In the middle of a spectacle temple, one piece must link the metal front to the springy wire that runs to the ear, and carry an ornamental coil between them. From the coil's front end, the temple front has a socket 2.2 mm across and 2.2 mm deep; the coil is 15.9 mm long with a 2.2 mm bore and 4 mm outside; the plastic tip, 2.8 mm across, begins at 22.4 mm. The wire is 1.3 mm hard spring steel, and is brazed in. A head pushes outward with 1.4 N, 89 mm behind the coil's front. The shop's header forms sockets up to three diameters deep, and brazed nickel silver yields at about 170 MPa. Yearly need: 200,000.

Everything here lies on one axis, in steps, which suits cold heading in nickel silver: quick at this volume, with hardly any scrap.

The shank is 2.15 mm across, the largest that still leaves 0.05 mm for braze in the coil and the front socket. It enters that socket by 2 mm. Its stress at the coil's front is 1.4 × 89 / 0.976 = 128 MPa, below the soft metal's 170 MPa.

Behind the coil the head steps up to 3.3 mm, a shoulder that traps the coil and covers the end of the tip. It is 6.5 mm long, with its edges rounded by 0.2 mm. In its rear is a 1.4 mm socket, 4.2 mm deep: three diameters, the header's limit, for the longest hold on the wire.

The model, in FreeCAD:

```python
"""Ferrule. Along Z from the front end of the coil: the shank that carries it, and the head with a socket for the core."""

import FreeCAD as App
import Part
from FreeCAD import Vector

EDGE_R = 0.2
COLLAR_D = 3.3
COIL_D, COIL_WIRE, COIL_PITCH, COIL_TURNS = 3.1, 0.9, 1, 15
FERRULE_L = 6.5
SHANK_IN = 2
BRAZE_GAP = 0.05
SOCKET_D = 1.4
CORE_IN = 4.2
COIL_L = COIL_TURNS * COIL_PITCH + COIL_WIRE
SEAT_D = COIL_D - COIL_WIRE - BRAZE_GAP

shank = Part.makeCylinder(SEAT_D / 2, SHANK_IN + COIL_L, Vector(0, 0, -SHANK_IN))

head = Part.makeCylinder(COLLAR_D / 2, FERRULE_L, Vector(0, 0, COIL_L))
rims = [e for e in head.Edges if isinstance(e.Curve, Part.Circle)]
head = head.makeFillet(EDGE_R, rims)

socket = Part.makeCylinder(SOCKET_D / 2, CORE_IN, Vector(0, 0, COIL_L + FERRULE_L - CORE_IN))

ferrule = shank.fuse(head).cut(socket).removeSplitter()

result = ferrule
Part.show(result)
```
